This short tube roots a drone's folding rear arm in the centre frame, and the arm's cables run inside it.

The clamp that holds it fixes its outside: an octagon 26 mm wide, 40 mm high, corners cut by 7 mm, its eight edges rounded to 3 mm. Measure from the outer end. A bonded hinge sleeve covers the first 15 mm; the 6 mm wide clamp is centred at 48 mm; a bonded collar 12 mm wide is centred at 84 mm. Sleeve and collar each have four M3 cross screws, two from each side, 8 mm above and below the centre line, at 7.5 and 84 mm. They thread into inserts 15 mm long, centred there and made to suit your bore, which need a 16 × 32 mm passage, its corners rounded to 5 mm, for the cables.

The arm lifts with 122 N, 320 mm outboard of the clamp. 120 a year, used outdoors.

The tube has to carry 122 × 0.32 = 39 N m at the clamp and leave room for inserts and cables. A 1 mm wall of 6063-T6 is enough: standing 40 mm high, the section has about 1,080 mm³, so the stress is 36 MPa, against 170 MPa or more at yield. The bore of 24 × 38 mm leaves an insert 2.3 to 3.8 mm of wall round its cable passage.

The inner end lies 7.5 mm past the collar's screws, so that the insert is fully inside. That makes 91.5 mm.

It is sawn from extruded profile, and its eight 3.4 mm holes are drilled in a jig. They sit in the side walls near mid-height, where bending stress is low; the clamp grips undrilled tube. Anodising protects it outdoors.

The model, in CadQuery:

```python
"""Rear stub."""

from math import sqrt
import cadquery as cq

TUBE_W, TUBE_H, TUBE_CHAMFER, TUBE_R = 26, 40, 7, 3
TUBE_WALL = 1
CROSS_Z = 8  # cross screws, above and below the centre line
INSERT_L = 15
SLEEVE_L = 27
TUBE_SEAT = SLEEVE_L - INSERT_L
ROOT_CLAMP = {"front": 118, "rear": 60}  # inward from the hinge sleeve's outer face, which lies TUBE_SEAT beyond the tube's outer end
ROOT_SPAN = 36  # from that clamp on to the collar
CLEAR = {2.2: 2.4, 2.5: 2.8, 3: 3.4, 4: 4.5, 5: 5.5}


def both_sides(half):
    """Corners on the side of +u, and their mirror images."""
    return half + [(-u, v) for u, v in half[::-1]]


def octagon(width, height, chamfer):
    u, v = width / 2, height / 2
    return both_sides([(u - chamfer, -v), (u, chamfer - v), (u, v - chamfer), (u - chamfer, v)])


def tube_body(length, grow=0.0):
    """A solid bar with the tube's outline, grown all round."""
    corners = octagon(TUBE_W + 2 * grow, TUBE_H + 2 * grow, TUBE_CHAMFER + grow * (2 - sqrt(2)))
    return cq.Workplane("YZ").polyline(corners).close().extrude(length).edges("|X").fillet(TUBE_R + grow)


STUB_L = {end: at + ROOT_SPAN + INSERT_L / 2 - TUBE_SEAT for end, at in ROOT_CLAMP.items()}


def tube_holes(length):
    """The holes of the screws that pass from a sleeve through the tube into its insert."""
    return (
        cq.Workplane("XZ", origin=(length / 2, 0, 0))
        .rarray(length - INSERT_L, 2 * CROSS_Z, 2, 2)
        .circle(CLEAR[3] / 2)
        .extrude(TUBE_W, both=True)
    )


def plain_tube(length, wall=TUBE_WALL):
    return tube_body(length).cut(tube_body(length, -wall))


def make_stub(end):
    return plain_tube(STUB_L[end]).cut(tube_holes(STUB_L[end]))


result = make_stub("rear")
```
